Please design the outer support for an actuator's foot pin on a welded aluminium hopper. There are two per rover, so four a year.

Measure from the inner face of the hopper's side plate. The plate is 3 mm thick, with a 2 mm reinforcing washer, 25 mm square, on its outside. The actuator's eye is 19 mm wide, and its near side stands 10.5 mm inboard of the datum. A second support on the eye's far side shares the load.

The pin is a shoulder screw, put in from inboard: 8 mm shoulder, M6 thread 11 mm long. Its thread must end no further out than the washer's outer face, because a suspension arm swings past there.

The actuator pushes or pulls with 1,500 N, so this support takes 750 N across the pin. The eye turns slowly on the pin, in abrasive dust.

The support has to join the plate and washer, reach in to the eye and hold the pin square. One turned piece of 6061-T6 does all three and welds to the aluminium around it.

A 14 mm spigot, 5 mm long, passes through plate and washer and ends flush outside. Behind it an 18 mm collar rests on the plate's inner face and reaches 10 mm inboard, leaving 0.5 mm beside the eye. The step sets the depth during welding.

The inboard end has an 8 mm H7 seat, 4 mm deep with a 0.5 mm lead-in, for the screw's shoulder. It takes the side load off the thread. A plain 8.2 mm hole doesn't: the thread centres the screw, the 8 mm shoulder stands 0.1 mm clear all round, and the load bends the screw's neck. I ream the seat to its full depth after welding, so heat cannot spoil the fit. The 3.5 mm behind the lead-in bears the load: 750 / (8 × 3.5) = 27 MPa of bearing pressure. That holds only if the far support takes its half. Its bore is 8.2 mm, in which the pin must lean 0.1 mm before it bears, so I ask that support's designer for 8 mm H7 too, reamed in line with this seat. The remaining 11 mm is M6, the full length of the screw's thread. I tap it after welding, so heat cannot distort the finished thread.

The part in CadQuery (millimetres):

```python
"""Anchor boss. z = 0 is the washer's outer face, 5 outboard of the plate's inner face, and z runs inboard.

Names in _U are distances from the rover's centre plane.
"""

import cadquery as cq

EDGE = 0.5  # lead-in chamfer of turned pieces
PLATE_U, PLATE_T = 176, 3
ANCHOR_WASHER_T = 2
SMALL_PIN_D = 8
TUBE_W = 20
CRADLE_U = 156
ANCHOR_END_U = PLATE_U + PLATE_T + ANCHOR_WASHER_T
ANCHOR_TAP = 11
ANCHOR_BOSS_OUT = [(14, PLATE_T + ANCHOR_WASHER_T), (18, PLATE_U - CRADLE_U - TUBE_W / 2)]
# The seat is 8 H7, reamed after welding; 0.01 lies within H7
ANCHOR_BOSS_IN = [(6, ANCHOR_TAP), (SMALL_PIN_D + 0.01, ANCHOR_END_U - ANCHOR_TAP - CRADLE_U - TUBE_W / 2)]

(nose_d, nose_length), (body_d, body_length) = ANCHOR_BOSS_OUT
(tap_d, _), (seat_d, seat_depth) = ANCHOR_BOSS_IN

body = (
    cq.Workplane("XY", origin=(0, 0, nose_length))
    .circle(body_d / 2)
    .extrude(body_length)
    .edges("%CIRCLE")
    .chamfer(EDGE)
)

result = (
    cq.Workplane("XY")
    .circle(nose_d / 2)
    .extrude(nose_length)
    .faces("<Z")
    .edges()
    .chamfer(EDGE)
    .union(body)
    .faces(">Z")
    .workplane(origin=(0, 0, 0))
    .cboreHole(tap_d, seat_d, seat_depth)
    .faces(">Z")
    .edges(cq.selectors.RadiusNthSelector(0))
    .chamfer(EDGE)
)
```
